In a toy car's planetary gearbox this part collects the turning force of three planets and hands it to the wheel's axle; 20,000 are needed a year. Measured back from the gearbox face, it runs in a 7.6 mm bore down to 3 mm and passes a 7.7 mm hole at 4.2 to 5.2; behind that is a space 14.2 mm across up to the planets, which lie from 6.8 to 10.8 on a 4.8 mm radius, with 2.76 mm bores and an untrimmed stub, up to 0.5 mm high, on the near face 2.2 mm from each planet's axis. The axle is a cross, 4.7 mm over 1.86 mm arms, pushed in to 5.4; the worst torque is 0.2 N m, with up to 21 N across from the axle, in grease.

The part is a disc with three studs behind and a hub in front. The hub, about 7.4 mm across, is its bearing in the housing, and a cross socket 5.3 mm deep takes the axle. The socket narrows slightly toward its floor, so the axle's arms end up gripped.

At 0.2 N m each stud carries 200 / (3 × 4.8) = 13.9 N, about 2.1 mm from its root. With a diameter of 2.6 mm that is 17 MPa in bending. Nylon (PA6) carries it, and it is tough and runs well in grease against the planets.

The planets' stubs would scrape a flat disc. I sink a groove 0.6 mm deep round each stud, from 3.2 to 5.6 mm across, which leaves 0.8 mm of disc. The planet bears on the collar inside it, and a stub 0.5 mm high then clears the groove's floor by 0.1 mm; in a groove 0.5 mm deep it would touch.

The groove alone doesn't free the stubs. With the gates 2.2 mm from the planets' axes, a stub's middle passes 4.8 + 2.2 = 7.0 mm from the axle's line, 0.1 mm from the space's wall, so any stub over 0.2 mm wide strikes that wall. I ask the planets' designer to move the gates in to 2.0 mm and keep them at most 0.5 mm wide. A stub then reaches 4.8 + 2.0 + 0.25 = 7.05 mm, still only 0.05 mm from the wall, and the planet has 0.08 mm of play on its stud. So I also ask the designer of the ring gear, which forms the space, to widen it to 14.8 mm across ahead of the teeth. With both changes the stub has 0.35 mm to the wall and 0.15 mm to the collar, more than that play; the gearbox can't be made without them.

It is injection moulded in one piece. The disc's own gate lies on a flat 0.6 mm inside its rim, clear of the space's wall.

The model, in build123d:

```python
"""Output carrier."""

import math
from functools import cache
from build123d import *

DRAFT = 0.6  # degrees, on the studs and in the socket; the disc's rim and grooves have none
LEAN = math.tan(math.radians(DRAFT))
GATE_ROOM = 0.6  # kept free over a gate, whose vestige stands up to 0.5 proud
CROSS_D, CROSS_ARM = 4.8, 1.8
NOSE_WALL = 3
MODULE = 0.4
SUN = 9
PLANET = 15
PLANETS = 3
ORBIT = MODULE * (SUN + PLANET) / 2
SECOND_T = 4
GEAR_PLAY = 0.1
CARRIER_T, CARRIER_R, STUD_D = 1.4, 6.8, 2.6
STUD_COLLAR_D, GATE_TRACK_D, TRACK_DEEP = 3.2, 5.6, GATE_ROOM  # the grooves in which the gears' gates run, free even when a planet bears on its collar
OUTPUT_D, SOCKET_DEEP, LIP_ROOM_T, RING_END = 7.4, 5.3, 1.2, 1
RING_FRONT = -NOSE_WALL - LIP_ROOM_T
OUTPUT_Z = RING_FRONT - RING_END - GEAR_PLAY - CARRIER_T


def turned(*outline):
    """A solid of revolution about z from (radius, z) corners; a third number rounds that corner."""
    with BuildPart() as part:
        with BuildSketch(Plane.XZ) as profile:
            Polygon(*[corner[:2] for corner in outline], align=None)
            for r, z, radius in (corner for corner in outline if len(corner) > 2):
                fillet(profile.vertices().sort_by_distance((r, z, 0))[0], radius)
        revolve(axis=Axis.Z)
    return part.part


def gate_flat(r):
    """A circle with a flat toward -x, on which the gate lies."""
    with BuildSketch() as sketch:
        Circle(r)
        with Locations((GATE_ROOM - r, 0)):
            Rectangle(r, 2 * r, align=(Align.MAX, Align.CENTER), mode=Mode.SUBTRACT)
    return sketch.sketch


@cache
def carrier(stud):
    """A disc on z = 0, with a flat for its gate, and three studs of that length under it.
    Each planet goes on with its gate toward the disc: it bears on the stud's collar."""
    r = STUD_D / 2
    with BuildPart() as part:
        extrude(gate_flat(CARRIER_R), amount=CARRIER_T)
        with BuildSketch():
            with PolarLocations(ORBIT, PLANETS):
                Circle(GATE_TRACK_D / 2)
                Circle(STUD_COLLAR_D / 2, mode=Mode.SUBTRACT)
        extrude(amount=TRACK_DEEP, mode=Mode.SUBTRACT)
        with PolarLocations(ORBIT, PLANETS):
            add(turned((0, -stud), (r - 0.3, -stud), (r - stud * LEAN, 0.3 - stud), (r, 0), (0, 0)))
    return part.part


@cache
def make_output_carrier():
    """Runs in the housing's bore and takes the wheel's axle.
    z = 0 is the disc's rear face, 6.7 behind the gearbox face; +z points out toward the wheel."""
    top = -OUTPUT_Z - 0.1
    with BuildPart() as part:
        add(carrier(SECOND_T))
        add(turned((0, CARRIER_T), (OUTPUT_D / 2 + 0.02, CARRIER_T), (OUTPUT_D / 2 - 0.03, top - 0.3), (OUTPUT_D / 2 - 0.3, top), (0, top)))
        for turn in (0, 90):
            with BuildSketch(Plane.XY.offset(top - SOCKET_DEEP)):
                Rectangle(CROSS_D, CROSS_ARM - 0.03, rotation=turn)
            extrude(amount=SOCKET_DEEP, taper=-DRAFT, mode=Mode.SUBTRACT)
    return part.part


result = make_output_carrier()
```
